I need the lid for the gear case on the side of the robot's wrist. It keeps the oil in and carries the outer bearings of two gear shafts. Origin: the wrist's tilt axis, on the joint face, with x toward the arm.

The case's rim is 22 mm wide. Its outside is a belt round two circles: 133 mm radius at the origin and 122 mm at x = 188. It has M8 threads at 122 mm radius from the origin (100°, 153°, 207°, 260°), at 111 mm radius from x = 188 (±28°, ±88°) and at (84, ±117.5), and two 8 mm pins that stand 9 mm proud: a round one at x = −122 and a diamond one at x = 299.

The taper roller bearings are 52 mm across and 16.25 mm wide overall, at (133.5, 0) and (217.1, −30.4), each with a 0.5 mm shim behind. Their cages need 2 mm more depth over 45 mm. The first pushes sideways with about 18 kN at peak. Oil goes in and out here through M16 × 1.5 plugs. The wrist is knocked about among fixtures; 1,500 a year.

Because the lid holds bearings, its position matters as much as its seal. Seats and pin holes are bored in one holding from the joint face, and two 8 mm pins set the lid on the case: the round one fixes its place, the diamond one only its turn. Flange sealant closes the joint, as a gasket would upset what the shims set.

It is aluminium A356, gravity die cast, which keeps weight off the end of the arm; 1,500 a year carries the die. The outline follows the case's rim, about 443 × 266 mm, with drafted sides and a rounded edge that sheds knocks.

The lid is 24 mm thick. Each bearing seat is 16.75 mm deep and its cage recess 2 mm deeper, which leaves 5.25 mm of closed metal outside. Over the large output gear, where nothing is carried, the inside is hollowed to a 9 mm wall, but a 92 mm boss stays full round the hard-pushed bearing.

The ten screws sit in 28 mm scallops open to the edge and grip 9 mm, so their heads lie below the surface. Two M16 × 1.5 ports have flat seats for the plugs.

The part in FreeCAD (millimetres):

```python
"""Oval cover."""

import math
import FreeCAD as App
import Part
from FreeCAD import Vector

O, Z = Vector(0, 0, 0), Vector(0, 0, 1)


def polar(radius, angle):
    return Vector(radius * math.cos(math.radians(angle)), radius * math.sin(math.radians(angle)), 0)


STOCK = 3
PRESS = 0.02
PLUG_D = 16  # every oil port is M16x1.5, for plugs to DIN 908 or with a taper thread to DIN 158
CLEARANCE = 9  # for M8
SHIM = 0.5
FIRST_PINION, SECOND_WHEEL = (2, 17), (2, 72)  # module, teeth
SECOND_PINION, OUTPUT_WHEEL = (3, 18), (3, 71)
STAGES = ((SECOND_PINION, OUTPUT_WHEEL), (FIRST_PINION, SECOND_WHEEL))
GEAR_COVER = 24
TILT_WAYS = (0, -20)


def train(ways):
    """Centres of the output, the second shaft and the first shaft."""
    centres = [O]
    for (pinion, wheel), angle in zip(STAGES, ways):
        centres.append(centres[-1] + polar(pinion[0] * (pinion[1] + wheel[1]) / 2, angle))
    return centres


TILT_TRAIN = train(TILT_WAYS)
SHAFT_BEARING = (25, 52, 16.25)
CAGE_ROOM = (45, 2)  # a cage stands out behind its cup

OVAL_PLUGS = (Vector(238, 9, 0), Vector(131, -90, 0))
COVER_GRIP, SCALLOP_D = 9, 28  # the covers' screws sit in scallops that are open to the edge
OVAL = ((0, 133), (188, 122))  # x, radius
OVAL_RELIEF = ((0, 104), (40, 100))
OVAL_SCREW_SPOTS = (
    *[polar(122, a) for a in (100, 153, 207, 260)],
    *[Vector(188, 0, 0) + polar(111, a) for a in (-88, -28, 28, 88)],
    Vector(84, 117.5, 0),
    Vector(84, -117.5, 0),
)
OVAL_DOWEL_SPOTS = (Vector(-122, 0, 0), Vector(299, 0, 0))


def band(circles, z, grow=0):
    """A wire at height z, laid as a belt round two circles (x, radius) on the x axis."""
    (xa, ra), (xb, rb) = [(x, r + grow) for x, r in circles]
    lean = (ra - rb) / (xb - xa)
    rise = math.sqrt(1 - lean**2)
    a_low, a_high = [Vector(xa + ra * lean, s * ra * rise, z) for s in (-1, 1)]
    b_low, b_high = [Vector(xb + rb * lean, s * rb * rise, z) for s in (-1, 1)]
    return Part.Wire([
        Part.LineSegment(a_low, b_low).toShape(),
        Part.Arc(b_low, Vector(xb + rb, 0, z), b_high).toShape(),
        Part.LineSegment(b_high, a_high).toShape(),
        Part.Arc(a_high, Vector(xa - ra, 0, z), a_low).toShape(),
    ])


def pad(circles, bottom, top, draft):
    """A belt-shaped pad that has its full size at -STOCK and narrows upwards by the draft."""
    slope = math.tan(math.radians(draft))
    return Part.makeLoft([band(circles, z, -(z + STOCK) * slope) for z in (bottom, top)], True, True)


def cylinder(centre, d, bottom, top):
    return Part.makeCylinder(d / 2, top - bottom, centre + Z * bottom)


# drafted cover with its far edge rounded
skin = pad(OVAL, 0, GEAR_COVER, 3)
rim_edges = [e for e in skin.Edges if e.BoundBox.ZMin > GEAR_COVER - 0.01]
skin = skin.makeFillet(6, rim_edges)

# hollow round the bearing boss
hollow = pad(OVAL_RELIEF, -STOCK, GEAR_COVER - 9, 5)
boss_length = GEAR_COVER - STOCK
boss_top = GEAR_COVER - 8
boss = Part.makeCone(
    46 - boss_length * math.tan(math.radians(5)), 46, boss_length,
    TILT_TRAIN[1] + Z * (boss_top - boss_length),
)
skin = skin.cut(hollow.cut(boss))

# Bearing seats and dowel holes from inside; screw holes and oil plugs from outside.
cuts = []
seat_d, seat_depth = SHAFT_BEARING[1] - 2 * PRESS, SHAFT_BEARING[2] + SHIM
for c in TILT_TRAIN[1:3]:
    cuts.append(cylinder(c, seat_d, -0.5, seat_depth))
    cuts.append(Part.makeCone(seat_d / 2 + 1.5, seat_d / 2, 1.5, c - Z * 0.5))  # lead-in chamfer
    cuts.append(cylinder(c, CAGE_ROOM[0], seat_depth - 0.5, seat_depth + CAGE_ROOM[1]))

for c in OVAL_DOWEL_SPOTS:
    cuts.append(cylinder(c, 8, -1, 10))
    cuts.append(Part.makeCone(4, 0, 0.6 * 3.9, c + Z * 10))

for c in OVAL_SCREW_SPOTS:
    cuts.append(cylinder(c, CLEARANCE, -1, GEAR_COVER + 1))
    cuts.append(cylinder(c, SCALLOP_D, COVER_GRIP, GEAR_COVER + 1))

for c in OVAL_PLUGS:
    cuts.append(cylinder(c, PLUG_D, -1, GEAR_COVER + 1))
    cuts.append(cylinder(c, 32, GEAR_COVER - 2, GEAR_COVER + 1))

cover = skin
for tool in cuts:
    cover = cover.cut(tool)

result = cover
Part.show(result)
```
